Spray liquid has to get from a valve down to a spinning disc without touching the shaft between them. The valve has a push-in socket for 8 mm pipe, 17 mm deep. The upper disc's underside lies 397 mm below the socket's mouth, with the lower disc 4 mm further down. The pipe stands still inside a hollow shaft of 10 mm bore that turns at up to 15,000 rpm, and is steadied by an 8.4 mm hole above it. The spray head hangs in rubber and can tilt when knocked. Flow is 5 L/min of farm chemical, from a small pump at about 1 bar. Yearly need: 12,000.

The socket sets the outside at 8 mm, so the wall and the material are what I can choose. Nylon 12 tube, sawn to length, is firm enough for the push-in grip and bends when the spray head tilts; a metal pipe would lever on the valve. Nylon 6 won't do: soaked, it grows by some 2%, which is 8 mm on the 397 mm below the valve, and the spinning lower disc is only 4 mm away. Nylon 12 grows by less than 0.5%, or 2 mm, and leaves the liquid at least 2 mm to get out.

With a 1 mm wall the bore is 6 mm. At 5 L/min the liquid moves at about 2.9 m/s and loses some 0.08 bar. A 1.5 mm wall would more than double that loss. The length is 414 mm: 17 in the valve and 397 down to the upper disc's underside, so the liquid leaves right at the gap between the discs. Inside the shaft there is 1 mm of air all round.

The part in CadQuery (millimetres):

```python
"""Feed pipe. Its lower end, at the discs, lies at z = 0; the mouth of the valve's socket is at z = 397."""

import cadquery as cq

CAP_FLOOR = 4
STEM_L = 322
PIPE_D = 8
PIPE_WALL = 1
PIPE_IN = 17
STEM_GAP = 3
DISC_Z = -66
DISC_T = 2
PIPE_L = STEM_L + STEM_GAP + CAP_FLOOR + PIPE_IN - DISC_Z + DISC_T

diameter = PIPE_D
wall = PIPE_WALL
length = PIPE_L

result = (
    cq.Workplane("XY")
    .circle(diameter / 2)
    .circle(diameter / 2 - wall)
    .extrude(length)
)
```
